Behind the pump of a portable compressor, the 8 mm rubber mains cord crosses a level shelf of 2 mm steel, and this part must hold it there, so that a pull of 100 N doesn't reach the switch's terminals. The shelf can be drilled to suit and is reached with a screwdriver from above; a neighbouring cover leaves 14 mm of room on one side of the cord's centre line. It gets warm there, and 30,000 are needed a year.

The cord is held by squeezing it against the shelf. A bridge over it has a channel 8 mm wide but only 7 mm high, so tightening the screws flattens the cord by 1 mm. The channel's upper corners are rounded and don't cut the sheath.

Two feet, 4 mm thick, take 3.9 mm tapping screws in 4.2 mm holes, 9 mm either side of the cord. The part is 27 mm long in all, so it stays within the 14 mm on the cover's side.

PA6-GF30 suits the warmth, and is stiff enough to keep up the squeeze with a 3 mm roof and sides about 1.2 mm thick. The channel runs straight through and opens downwards, so a two-part mould makes it without slides. Whether the grip holds 100 N must be shown by a pull test.

CAD program (CadQuery, mm):

```python
"""Cord holder."""

import cadquery as cq

HOLDER_SCREW = 9
CORD_D = 8

plate = cq.Sketch().rect(2 * HOLDER_SCREW + 9, 9).vertices().fillet(4)
channel = (
    cq.Sketch()
    .polygon(
        [
            (-CORD_D / 2, 0),
            (CORD_D / 2, 0),
            (3.7, CORD_D - 1),
            (-3.7, CORD_D - 1),
            (-CORD_D / 2, 0),
        ]
    )
    .vertices(">Y")
    .fillet(3)
)

part = cq.Workplane("XY").placeSketch(plate).extrude(4, taper=1)
part = part.union(cq.Workplane("XY").rect(CORD_D + 2.4, 9).extrude(CORD_D + 2, taper=1))
part = part.cut(cq.Workplane("XZ").placeSketch(channel).extrude(5, both=True))
part = part.cut(
    cq.Workplane("XY")
    .pushPoints([(HOLDER_SCREW, 0), (-HOLDER_SCREW, 0)])
    .circle(4.2 / 2)
    .extrude(4)
)

result = part
```
